We need the bearing on which a switch handle turns in a sheet-steel cover.
- The handle lies outside the cover and a driver plate inside. Two spacers hold them 6 mm apart, and a 4 mm rivet on the axis draws them together.
- Between them lie the cover and its backing plate, 3.5 mm together, each with a 10.3 mm hole. The driver slides on the backing plate, and the handle clears the cover by 2.5 mm.
- A wave washer, 10 x 16 x 0.2 mm, lies on the cover round the bearing. It must work in a gap of 0.8 mm to hold the handle still.
- The spacers are 8 mm across and centred 15 mm from the axis.
- A 250 N pull at 86 mm is stopped by a stud at 35 mm, which adds 614 N. Together they put at most 864 N across the bearing.
- It turns 60°, greased, in dry air. Yearly need: 1,500.

Every surface here is round about one axis, so the bush is turned from free-cutting steel bar and zinc-plated.

The journal is 10 mm in diameter, with 0.3 mm of play in the two holes. Past its end chamfer it bears on 3.2 mm of sheet, so the worst load gives a mean of 864 / (10 x 3.2) = 27 MPa, which greased steel turning slowly through 60° can take.

A flange under the handle presses the wave washer. At 1.7 mm thick, it leaves 0.8 mm of the 2.5 mm space for the washer. Its 20 mm diameter covers the 16 mm washer all round, yet stays 1 mm clear of the spacers.

Overall length is 6 mm, the same as the spacers, so the rivet clamps handle, bush and driver solidly without pinching the cover. The 4.2 mm bore passes the rivet. A 0.3 mm chamfer on the journal's end leads it into the holes.

CAD program (FreeCAD, mm):

```python
"""Handle bush, drawn upside down: the flange's face against the handle is at z = 0, and the journal points up."""

import FreeCAD as App
import Part
from FreeCAD import Vector

BOX_H = 168
SHEET = 1.5
MID = 2
FLOOR = 60  # height of the switch box's underside; it cancels out of the bush's sizes
TOP = FLOOR + BOX_H
HANDLE_Z, DRIVER_Z = TOP + 2.5, TOP - SHEET - MID
WAVE_GAP = 0.8
POST_D = 10


def stepped(*steps):
    """A round piece from z = 0 upward; each step is a diameter and a length."""
    cylinders = []
    z = 0
    for d, length in steps:
        cylinders.append(Part.makeCylinder(d / 2, length, Vector(0, 0, z)))
        z += length
    piece = cylinders[0].fuse(cylinders[1:]).removeSplitter()
    rims = [e for e in piece.Edges if abs(e.CenterOfMass.z - z) < 1e-4]
    return piece.makeChamfer(0.3, rims)


BUSH_STEPS, BUSH_BORE = [(20, HANDLE_Z - TOP - WAVE_GAP), (POST_D, TOP - DRIVER_Z + WAVE_GAP)], 4.2
steps = BUSH_STEPS
bore = BUSH_BORE

piece = stepped(*steps)
height = sum(length for d, length in steps)
hole = Part.makeCylinder(bore / 2, height + 2, Vector(0, 0, -1))

result = piece.cut(hole)
Part.show(result)
```
